A robot's hand moves up and down on a slide, kept in its guide by two rollers. Each roller turns round an M3 bolt. This piece sits on the bolt, so that the bolt can be drawn tight while the roller stays free.

Along the bolt, from the flank of the guide to the washer at the far end, there must be room for:
- glide tape, 0.25 mm;
- the slide, 20 mm wide, with 0.2 mm of play on either side;
- the roller's flange, 1 mm.

Across the bolt:
- the roller is plastic and 7 mm outside, and should keep a wall of at least 0.9 mm;
- it presses with about 5 N.

It runs dry, indoors, for a few hundred short strokes a week. Two are needed a year.

The sleeve is a spacer and a shaft at once. Its length sets the guide's play: 0.25 + 0.2 + 20 + 0.2 + 1 = 21.65 mm. Both ends must be square, since the bolt clamps them, so it is turned and faced to length.

The outside is 5 mm. With 0.1 mm of running clearance the roller's bore is 5.1 mm, which leaves it a wall of 0.95 mm. The 3.2 mm bore passes the M3 bolt and leaves the sleeve a wall of 0.9 mm, a ring of 11.6 mm² to take the bolt's pull.

I choose free-cutting brass. Bright bar comes at 5 mm with a smooth skin, so the running surface needs no cut at all. It only has to be drilled, parted off and faced. It doesn't rust, and plastic runs dry on it.

CAD program (build123d, mm):

```python
"""Guide sleeve. Lets the guide bolt be drawn tight while the roller on it turns."""

from build123d import *

WIDE = 20
MIDDLE = WIDE / 2
CLEAR = {2: 2.2, 3: 3.2, 4: 4.3, 10: 10.5}
GUIDE_PLAY = 0.2
LINER_T = 0.25
SLIDE_BACK = MIDDLE + LINER_T + GUIDE_PLAY
ROLLER_FLANGE = (12, 1)
SLEEVE_D, SLEEVE_L = 5, MIDDLE + SLIDE_BACK + GUIDE_PLAY + ROLLER_FLANGE[1]

with BuildPart() as sleeve:
    with BuildSketch():
        Circle(SLEEVE_D / 2)
        Circle(CLEAR[3] / 2, mode=Mode.SUBTRACT)
    extrude(amount=SLEEVE_L)

result = sleeve.part
```
